Two jaws of a pair of pruning shears turn on this bolt. Distances run from the underside of its head.

- 0 to 4.5 mm: the hook, bore 10 mm, which swings 38° on the bolt at every cut.
- 4.5 to 7.3 mm: the blade, bore 10 mm, centred by the bolt.
- 7.3 to 12.1 mm: the blade holder. Its seat is a 10 mm round with two flats 8.3 mm across, and the bolt must not turn in it.
- From 12.1 mm: an M8 × 1 nut with a nylon collar, 9.2 mm high, that sets the end play.

Running play should be 0.02 to 0.06 mm. The cut loads the bolt sideways with 1,250 N, and the wood also tries to spread the jaws. Only 4 mm is free between the hook and the outer face of the handles, and the head should stay below that face. Use is outdoors, in rain and sap. The factory needs 100,000 a year.

At this volume the bolt is cold headed from 23MnB4 with its flats, thread rolled, hardened to class 10.9, ground on the journal and zinc plated.

The journal is 9.96 mm, which gives 0.04 mm of play. It runs on to 10.8 mm, so the holder also bears on ground steel. The flats start at 7 mm, which leaves the hook and 2.5 mm of the blade on the full round. They are 8.1 mm across and stay as headed; the 0.2 mm of play takes up their scatter and the zinc.

The thread starts at 11.8 mm, just inside the holder, so the nut can seat on the holder's face. The total length of 23.5 mm brings the end about 2 mm past the nylon collar.

The head is 16 mm across and 3 mm high, so it stays below the handles' face. It needs no recess for a driver, because the flats hold the bolt while the nut is turned.

CAD program (OpenSCAD, mm):

```openscad
// Pivot bolt.

$fn = 96;

BORE_D = 10;
BOLT_D = 8;
BOLT_PITCH = 1;
BOLT_L = 23.5;
HEAD_D = 16;
HEAD_H = 3;
JOURNAL_D = BORE_D - 0.04;
JOURNAL_L = 7;
// the journal runs on into the holder, keyed by two flats that stay as headed
NECK_AF = 8.3;
NECK_L = 10.8;
NECK_PLAY = 0.2;

eps = 0.01;

// Head, journal with its lead-in, and thread with a run-out of one pitch.
module pivot_bolt_profile() {
    r = HEAD_D / 2;
    journal = JOURNAL_D / 2;
    blank = (BOLT_D - 0.65 * BOLT_PITCH) / 2;
    crest = BOLT_D / 2;
    start = -NECK_L - BOLT_PITCH;

    polygon([
        [0, HEAD_H],
        [r - 1.5, HEAD_H],
        [r, HEAD_H - 1],
        [r, 0],
        [journal, 0],
        [journal, 0.4 - NECK_L],
        [journal - 0.4, -NECK_L],
        [blank, -NECK_L],
        [blank, start],
        [crest, start - 0.1],
        [crest, 0.8 - BOLT_L],
        [BOLT_D / 2 - 0.8, -BOLT_L],
        [0, -BOLT_L]
    ]);
}

module bolt() {
    rotate_extrude()
        pivot_bolt_profile();
}

flat_x = (NECK_AF - NECK_PLAY + BORE_D) / 2;

module flats() {
    for (x = [-flat_x, flat_x])
        translate([x - BORE_D / 2, -BORE_D, -NECK_L - eps])
            cube([BORE_D, 2 * BORE_D, NECK_L - JOURNAL_L + eps]);
}

difference() {
    bolt();
    flats();
}
```
